A caliper brake is held to a bicycle frame by one bolt through the frame's bridge. This nut pulls it tight from the far side.

Datum: the bridge's near face, where the brake sits.

- Bridge 13 to 16 mm thick, with an 8 mm recess from the far face, at least 11.5 mm deep.
- The bolt is M6 x 1 and reaches 11 mm into the bridge.
- At least 5.5 mm of thread must engage in the thickest bridge.
- A 5 mm hexagon key tightens it from the far side.
- Braking drag of 500 N pushes the brake toward the bridge, 49 mm below the bolt, and tips it on the lower edge of a 13.5 mm washer. This puts about 3.1 kN in the bolt.
- Wet and salty; 100,000 a year.

The bolt stops 5 mm short of the far face of a 16 mm bridge, so the thread has to go in to meet it. The nut is a sleeve 7.9 mm in diameter, which slides into the 8 mm recess, with a 10 mm head that bears on the far face.

The sleeve reaches 11 mm in. That gives 6 mm of engagement in a 16 mm bridge and 9 mm in a 13 mm one, where its end still stops 2 mm short of the near face. The thread is 10 mm long, and the key socket takes the last 4 mm.

Round the thread only 0.95 mm of wall is left, about 20.7 mm², so 3.1 kN gives about 150 MPa before preload. Bolt steel hardened to 32 HRC leaves ample room for tightening. The nut is cold-headed, tapped and zinc-plated.

CAD program (CadQuery, mm):

```python
"""Mounting nut. Z = 0 is the sleeve's inner end, 2 to 5 mm in from the bridge's near face; the head lies toward -Z."""

import math

import cadquery as cq

M6 = 6
KEY = 5.08
MOUNT_L = 14
MOUNT_D = 7.9
MOUNT_HEAD_D = 10
MOUNT_HEAD_H = 3
MOUNT_SOCKET = 4


def spun(outline):
    """A round body from its half outline (r, z)."""
    return cq.Workplane("XZ").polyline(outline).close().revolve(360, (0, 0, 0), (0, 1, 0))


def hexagon(flats, low, high):
    return (
        cq.Workplane("XY")
        .workplane(offset=low)
        .polygon(6, flats / math.cos(math.pi / 6))
        .extrude(high - low)
    )


MOUNT_OUTLINE = [(0, 0), (MOUNT_D / 2 - 0.3, 0), (MOUNT_D / 2, -0.3), (MOUNT_D / 2, MOUNT_HEAD_H - MOUNT_L), (MOUNT_HEAD_D / 2, MOUNT_HEAD_H - MOUNT_L),
                 (MOUNT_HEAD_D / 2, 0.6 - MOUNT_L), (MOUNT_HEAD_D / 2 - 0.6, -MOUNT_L), (0, -MOUNT_L)]

bore = cq.Workplane("XY").circle(M6 / 2).extrude(MOUNT_SOCKET - MOUNT_L)

result = (
    spun(MOUNT_OUTLINE)
    .cut(bore)
    .cut(hexagon(KEY, -MOUNT_L, MOUNT_SOCKET - MOUNT_L))
)
```
